- A mower's knife swings on this piece, under a rotating carrier.
- Knife: 6 mm thick, with a 20.4 mm hole. It must swing freely by 150° each way when it meets a stone.
- Carrier: a flat steel face above the knife, with a 12.3 mm hole.
- An M12 bolt of class 8.8 comes up from below, with about 40 kN of preload. Its head is 7.5 mm high.
- The deck's soles lie 18 mm below the knife's underside; the bolt head must stay above them.
- At 4500 rpm the knife, 0.204 kg with its centre of mass 112 mm from the spindle, pulls outward with 5.1 kN.
- Sand, sap and shocks. Make 1800 a year.

The bolt must be tight and the knife loose, so the bush takes the clamp load past the knife. Its body is 6.5 mm long against the knife's 6 mm, which leaves 0.5 mm of play. At 20 mm in diameter it has 0.4 mm of play in the hole.

A flange, 34 × 3 mm, holds the knife up from below. Flange and bolt head together reach 10.5 mm down, inside the 18 mm allowed.

The knife's pull presses on 20 × 6 mm: 5100 / 120 = 42.5 MPa. The bolt presses the body's end against the carrier on about 165 mm², or 240 MPa.

Sand will grind at the body as the knife swings, so the bush is C45, turned from bar and hardened. The 12.3 mm bore matches the carrier's hole. The fillet under an M12 head can be 13.7 mm across, though, 1.4 mm more than the bore: on a sharp mouth the head would ride on the hardened edge instead of seating flat, and the bolt could work loose or crack there. So the lower mouth has a chamfer of 0.8 mm at 45°, which opens it to 13.9 mm.

The part in CadQuery (millimetres):

```python
"""Knife bush."""

import cadquery as cq

LEAD_IN = 0.5
CUT_HEIGHT = 30
KNIFE_T = 6
KNIFE_BUSH = (20, 34, 3)
KNIFE_BOLT_HOLE = 12.3
HEAD_RELIEF = 0.8  # clears the fillet under the bolt's head
CARRIER_Z = CUT_HEIGHT + KNIFE_T + 0.5


def make_knife_bush():
    d, flange, t = KNIFE_BUSH
    body = cq.Workplane("XY").circle(d / 2).extrude(CARRIER_Z - CUT_HEIGHT).faces(">Z").edges().chamfer(LEAD_IN)
    return (
        cq.Workplane("XY")
        .circle(flange / 2)
        .extrude(-t)
        .faces("<Z")
        .edges()
        .chamfer(LEAD_IN)
        .union(body)
        .faces("<Z")
        .workplane(origin=(0, 0, -t))
        .hole(KNIFE_BOLT_HOLE)
        .faces("<Z")
        .edges(cq.selectors.RadiusNthSelector(0))
        .chamfer(HEAD_RELIEF)
    )


result = make_knife_bush()
```
